- Keeps a rat's teeth and urine off three lever switches inside its cab.
- Everything below is in mm, from the base of the switch tray and the cab's centre line.
- Switch tray: 108 x 22.5, with a rear wall 22 high over its full width. Two posts at x ±50.5, 4.75 behind the tray's middle, end at height 35 and take 2.2 screws.
- Three levers, 7.4 wide and 6 high, cross the tray from front to rear at x 0 and ±39. At rest their top is at height 30, and they swing down by 2 at the rear wall. Springs lift them, and this part must stop them at rest.
- The levers are already in place when the part is fitted, and it can come only from above.
- The cab's front wall stands 2.2 ahead of the tray.
- Five are needed each year.

Teeth find any open edge, so the part is a hood with four walls and a closed top, 1.6 mm thick and 0.3 mm clear of the tray all round. It is printed in PETG on its top, so the cavity needs no support.

The levers are already there, so three slots, 8.4 mm wide, run up from the lower edge in the front and rear walls, and the hood drops over them. Behind the rear slots stands the tray's own wall, which closes them up to 22 mm. Only the lever's own passage stays open.

The rear slots end at exactly 30 mm, and their tops stop the levers' return. The front slots end 0.6 higher, so each lever touches at one place only and its rest position is certain.

Two screws through the top reach the tray's posts. The top edges are chamfered by 0.6 mm.

The model, in OpenSCAD:

```openscad
// Switch cover.

$fn = 96;
eps = 0.01;

st22_clear = 2.7;
cab_len = 200;
rim_t = 2.5;
slot_play = 0.3;
inner_y = cab_len / 2 - rim_t;
panel_t = 4;
panel_y = slot_play - inner_y;
floor_z = 90;
lever_pitch = 39;
slot_w = 8;
lever_xs = [0, lever_pitch, -lever_pitch];
pivot_z = 117;
lever_h = 6;
spring_y = -75;
console_w = 108;
console_back = -68.5;
console_top = 125;
console_wall = 1.6;
cover_round = slot_play + console_wall;
console_front = panel_y + panel_t + slot_play + cover_round;
console_y = (console_front + console_back) / 2;
console_len = console_back - console_front;
cover_screws = [for (x = [-50.5, 50.5]) [x, spring_y]];

cover_h = console_top + console_wall - floor_z;
corner_r = 2;
top_chamfer = 0.6;

function in_console(places) = [for (p = places) [p[0], p[1] - console_y]];

module hood() {
    x = console_w / 2 + cover_round - corner_r;
    y = console_len / 2 + cover_round - corner_r;
    hull()
        for (sx = [-1, 1], sy = [-1, 1])
            translate([sx * x, sy * y, 0]) {
                cylinder(r = corner_r, h = cover_h - top_chamfer);
                cylinder(r = corner_r - top_chamfer, h = cover_h);
            }
}

// A pocket of height h, open at the bottom
module pocket(w, l, h) {
    translate([-w / 2, -l / 2, -eps])
        cube([w, l, h + eps]);
}

// A hood with four walls and a closed top keeps teeth and urine off the switches; the tops of its rear slots stop the levers' return
module cover() {
    difference() {
        hood();
        pocket(console_w + 2 * slot_play, console_len + 2 * slot_play, console_top - floor_z);
        for (slot = [[1, 0], [-1, 0.6]], x = lever_xs)
            translate([x, slot[0] * console_len / 2, 0])
                pocket(slot_w + 0.4, 3 * console_wall, pivot_z + lever_h / 2 + slot[1] - floor_z);
        for (p = in_console(cover_screws))
            translate([p[0], p[1], -eps])
                cylinder(d = st22_clear, h = cover_h + 2 * eps);
    }
}

cover();
```
